A dispenser's spout housing slides 4 mm up and down on a fixed carrier. This bar, fixed in the PP housing, ends the lift, holds the housing down, and hinges the cap's tether. Measure outward from the carrier wall's pump-side face and up from the housing's rim, with the housing down.

- Housing: a groove 20.9 mm wide, from −0.35 to 3.95 mm out, open below, in two guides 17.1 mm apart.
- Carrier wall: 0 to 3.6 mm out, underside 9.9 mm up.
- Tether: a Ø2.4 axle, centred 13.5 mm out and 3 mm up, must snap in from above and slide 3.5 mm outward. Its yoke, 16.1 mm inside and 15.4 mm between its bosses at the axle, curves round a centre 17 mm out and swings 85° down.
- Room, with the housing raised: 10.7 mm high from −3 to 0 mm out, and 10.9 mm high from 8.5 to 25.4 mm out, but there only 9.7 mm high beyond 6.5 mm to either side of the middle.

A pull of about 14 N by hand should free the housing. Reagent drips and 121 °C autoclaving occur. Quantity: 20,000 a year.

Stop, click and hinge go into one moulding. It is PP, so it can be welded into the PP housing.

The bar's ends fill the groove, and their tops stand 5.9 mm up. They meet the carrier after 4 mm of lift.

The click is a finger 9 mm wide and 1.1 mm thick at its root, with a nose about 8 mm higher. The nose reaches some 0.6 mm under the carrier. Bending it clear strains the root by 1.5·1.1·0.6/8², about 1.5 %, which PP bears repeatedly. The nose slopes on top, so a firm pull frees it; the release force needs a test. While the housing is up, the carrier wall keeps the finger bent, and at 121 °C it would take that shape and lose its hold. The instructions must therefore say that the housing is pressed down before autoclaving.

The tether turns on a Ø15 knuckle, 0.55 mm clear of the yoke and 0.2 mm clear of its bosses. Its axle snaps through a 2.1 mm throat into a trough 6.1 mm long: the axle, its 3.5 mm slide and 0.2 mm of play. The knuckle is hollowed to 1.7 mm walls with a central web, because a solid lump would sink.

The arm between knuckle and bar is cored from below, under a 1.7 mm roof. A pocket that opens upward over a closed floor would hold about 0.1 ml of dripped reagent.

The part in build123d (millimetres):

```python
"""Stop bar. Its ends stop the raised housing, its finger clicks under the carrier when the housing is down, and its knuckle carries the tether.

Outward is -y and up is +z; the carrier wall's pump-side face is at y = -44, the housing's rim at z = 29.3.
"""

from math import radians, tan
from build123d import *

PLAY = 0.2  # a side, between mouldings
DRAFT_ANGLE = 0.7
DRAFT = tan(radians(DRAFT_ANGLE))
OUTLET_Y = -8
BOSS_Z = 29.3
VALVE_L = 33
ARM_WALL = 1.7
LATCH_LIFT, GUIDE_X, GUIDE_TIP, GUIDE_T = 4, 8.3, 10.1, 3.6
FINGER_W, FINGER_T, FINGER_ROOT, CLICK, CLICK_ANGLE = 9, 1.1, 30.8, 0.75, 60
COUPLING_Y = OUTLET_Y - VALVE_L
COUPLING_FLANGE = 3
CARRIER_Y = COUPLING_Y - COUPLING_FLANGE
CARRIER_Z = 39.2
CARRIER_FLOOR = 43
KNUCKLE_Y, KNUCKLE_D, KNUCKLE_TOP, KNUCKLE_ROUND = -61, 15, 40, 4
HINGE_Y, HINGE_Z, AXLE_D, HINGE_SLACK, AXLE_SNAP, SHANK_W = -57.5, 32.3, 2.4, 3.5, 0.3, 4  # the tether's hinge
TROUGH_YS = (HINGE_Y - HINGE_SLACK - AXLE_D / 2, HINGE_Y + AXLE_D / 2 + PLAY)
TROUGH_ZS = (HINGE_Z - AXLE_D / 2 - 0.1, HINGE_Z + AXLE_D / 2 + PLAY)


def turned(*corners, rounds=()):
    """A solid round z from (radius, z) corners; rounds: (corner's index, radius)."""
    with BuildPart() as body:
        with BuildSketch(Plane.XZ) as outline:
            Polygon(*corners, align=None)
            for index, radius in rounds:
                fillet(outline.vertices().sort_by_distance(corners[index])[0], radius)
        revolve(axis=Axis.Z)
    return body.part


def rib(xs, ys, root, tip):
    """A flat rib or core with draft, xs by ys at its root."""
    with BuildPart() as body:
        with BuildSketch(Plane.XY.offset(root)):
            with Locations((sum(xs) / 2, sum(ys) / 2)):
                Rectangle(abs(xs[1] - xs[0]), abs(ys[1] - ys[0]))
        extrude(amount=tip - root, taper=DRAFT_ANGLE)
    return body.part


def guide_groove(top):
    """What the carrier's cross wall runs in."""
    tip = GUIDE_TIP + PLAY + (CARRIER_FLOOR - BOSS_Z) * DRAFT
    return rib((-tip, tip), (CARRIER_Y + 0.35, CARRIER_Y - GUIDE_T - 0.35), BOSS_Z, top)


def axle_slot(reach=KNUCKLE_D):
    """The tether's axle snaps down its throat, turns in its trough, and slides forward there as the cap is drawn off the tip."""
    (front, rear), (floor, roof), throat = TROUGH_YS, TROUGH_ZS, AXLE_D - AXLE_SNAP
    with BuildPart() as slot:
        with BuildSketch(Plane.YZ):
            Polygon((front, floor), (rear, floor), (rear, KNUCKLE_TOP), (rear - AXLE_D - 2 * PLAY, KNUCKLE_TOP), (rear - AXLE_D - 2 * PLAY, roof + 2),
                    (rear - throat, roof + 0.6), (rear - throat, roof), (front, roof), align=None)
        extrude(amount=reach, both=True)
    return slot.part


def knuckle_form(inset):
    """The round, domed knuckle that the tether's yoke goes round."""
    r, top = KNUCKLE_D / 2 - inset, KNUCKLE_TOP - inset
    return Pos(0, KNUCKLE_Y) * turned((0, BOSS_Z), (r, BOSS_Z), (r - 0.15, top), (0, top), rounds=[(2, KNUCKLE_ROUND - inset)])


face, top, room, ramp = CARRIER_Y + 0.1, CARRIER_Z - LATCH_LIFT, (-FINGER_W / 2 - 1.2, FINGER_W / 2 + 1.2), CLICK / tan(radians(CLICK_ANGLE))
back, rim = CARRIER_Y - GUIDE_T, KNUCKLE_Y + KNUCKLE_D / 2
with BuildPart() as finger:
    with BuildSketch(Plane.YZ):
        Polygon((face + 0.1, BOSS_Z), (face + 0.1 + FINGER_T, BOSS_Z), (face + 0.1 + FINGER_T, FINGER_ROOT), (face + FINGER_T - 0.4, CARRIER_Z + 0.5),
                (face, CARRIER_Z + 0.5), (face, CARRIER_Z + 0.08), (face - CLICK, CARRIER_Z + 0.08 - ramp), (face - CLICK, CARRIER_Z - 0.8),
                (face, CARRIER_Z - 1.4), align=None)
    extrude(amount=FINGER_W / 2, both=True)
    add(rib((-FINGER_W / 2, FINGER_W / 2), (face - 2, face + 2), BOSS_Z, CARRIER_Z + 1), mode=Mode.INTERSECT)
with BuildPart() as stop:
    add([guide_groove(top), rib((PLAY * 2 - GUIDE_X, GUIDE_X - PLAY * 2), (CARRIER_Y, face + 4), BOSS_Z, top)])
    add([rib(room, (face - 2, face + 2.4), top, FINGER_ROOT), rib(room, (face - 2, face + 0.95), top, BOSS_Z)], mode=Mode.SUBTRACT)
    add(finger.part)
    add([knuckle_form(0), rib((-SHANK_W, SHANK_W), (KNUCKLE_Y, back), BOSS_Z, top)])
    hollow = knuckle_form(ARM_WALL) & rib((-KNUCKLE_D, KNUCKLE_D), (KNUCKLE_Y - KNUCKLE_D, TROUGH_YS[1]), BOSS_Z, KNUCKLE_TOP)
    web = rib((-0.8, 0.8), (KNUCKLE_Y - KNUCKLE_D, rim), KNUCKLE_TOP, BOSS_Z)
    core = rib((1.6 - SHANK_W, SHANK_W - 1.6), (rim - 0.6, back - 0.4), BOSS_Z, top - ARM_WALL)  # of the arm, from below, so it holds no drips
    add([hollow - web, axle_slot(), core], mode=Mode.SUBTRACT)

result = stop.part
```
